- Joins a ball nut to the hollow lifting rod of a simulator leg, and guides the rod's upper end in a hard-anodised 50 mm bore over 150 mm of travel.
- Datum: underside of the nut's flange, measured downward.
- Nut: body 28 mm across and 28 mm long; four M4 screws on a 38 mm circle, at 45° to the key, reach 10.5 mm down.
- Rod: its end face lies at 15 mm, with an outside thread M35 × 1.5, 15 mm long, and an end bore of 28.6 mm.
- A steel key, 8 mm wide, stands in the bore with its face 21.5 mm from the axis. It must stop rotation, and enters from below at assembly.
- At full stroke a rubber stop, 48 × 38 mm, lies at 33.5 mm.
- Loads: 2.8 kN thrust, 9 kN on the stops, 2.5 N m of torque, 2.5 kN sideways.
- 8,000 a year.

Nut, rod, bore and key all meet here, so one turned piece of 6061-T6 keeps them in line. It is hard anodised because its keyway slides on steel.

- The body is 49 mm across, 0.5 mm clear of the bore all round, and 31 mm high. Two grooves take bonded composite rings 8 mm wide, which do the guiding: 2,500 / (2 × 50 × 8) = 3.1 MPa.
- The 28 mm bore centres the nut. Below it, the M35 thread ends at a step that takes the rod's end face, so thrust doesn't rest on the thread alone.
- The keyway is 8.2 mm wide and leaves over 3 mm of wall outside the thread. The key's 109 N spreads to under 2 MPa. Its mouth widens over the lowest 5 mm, to find the key.
- Four M4 threads, 12 mm deep, hold the nut.

The model, in OpenSCAD:

```openscad
// Piston. z runs upward from its lower end; the underside of the nut's flange, the brief's datum, lies at z = 31.

$fn = 180;
eps = 0.01;

LEAD_IN = 0.5;
PITCH = 0.7;  // M4
RELIEF_W = 3;
ROD_M = 35;
PISTON_D = 49;
PISTON_H = 31;
PISTON_THREAD_L = 16;
PISTON_TAP = 12;
WEAR_GROOVE_D = 46.88;
WEAR_GROOVE_W = 8.2;
WEAR_AT = [10.5, 21];
NUT_D = 28;
NUT_PCD = 38;
NUT_M = 4;
NUT_HOLES = [for (a = [45:90:315]) NUT_PCD / 2 * [cos(a), sin(a)]];
BORE = 50;
KEY_W = 8;
KEY_T = 6;
KEY_BACK = 27.5;
KEY_PLAY = 0.2;
KEY_LEAD = [1.5, 5];  // across and along: the key's nose and the keyway's mouth find each other

// The right half of an outline, and its mirror image.
function both_sides(points) =
    concat(points, [for (i = [len(points) - 1:-1:0]) [-points[i][0], points[i][1]]]);

// A blind tapped hole: the thread, and the tap drill with its point below it.
module tapped(d, depth) {
    core = (d - PITCH) / 2;
    drilled = depth + 2 * PITCH;
    rotate_extrude()
        polygon([
            [0, 1], [d / 2, 1], [d / 2, -depth], [core, -depth],
            [core, -drilled], [0, -drilled - core * tan(20)]
        ]);
}

module ring(outside, bore, height) {
    linear_extrude(height)
        difference() {
            circle(d = outside);
            circle(d = bore);
        }
}

PISTON_OUTSIDE = [
    [PISTON_D / 2 - LEAD_IN, 0],
    [PISTON_D / 2, LEAD_IN],
    [PISTON_D / 2, PISTON_H - LEAD_IN],
    [PISTON_D / 2 - LEAD_IN, PISTON_H]
];
KEYWAY_FLOOR = KEY_BACK - KEY_T - 0.5;
KEYWAY_W = KEY_W + KEY_PLAY;
KEYWAY_FLANK = [
    [KEYWAY_W / 2 + KEY_LEAD[0], -eps],
    [KEYWAY_W / 2 + KEY_LEAD[0], 0],
    [KEYWAY_W / 2, KEY_LEAD[1]],
    [KEYWAY_W / 2, PISTON_H + eps]
];

module piston() {
    difference() {
        rotate_extrude()
            polygon(concat(
                [[NUT_D / 2, 0]],
                PISTON_OUTSIDE,
                [[NUT_D / 2 + LEAD_IN, PISTON_H], [NUT_D / 2, PISTON_H - LEAD_IN]]
            ));

        translate([0, 0, -eps])
            cylinder(h = PISTON_THREAD_L + eps, d = ROD_M);
        translate([0, 0, PISTON_THREAD_L - RELIEF_W])
            cylinder(h = RELIEF_W, r = ROD_M / 2 + 0.2);

        for (z = WEAR_AT)
            translate([0, 0, z])
                ring(BORE, WEAR_GROOVE_D, WEAR_GROOVE_W);

        translate([0, KEYWAY_FLOOR + KEY_T, 0])
            rotate([90, 0, 0])
                linear_extrude(KEY_T)
                    polygon(both_sides(KEYWAY_FLANK));

        for (p = NUT_HOLES)
            translate([p[0], p[1], PISTON_H])
                tapped(NUT_M, PISTON_TAP);
    }
}

piston();
```
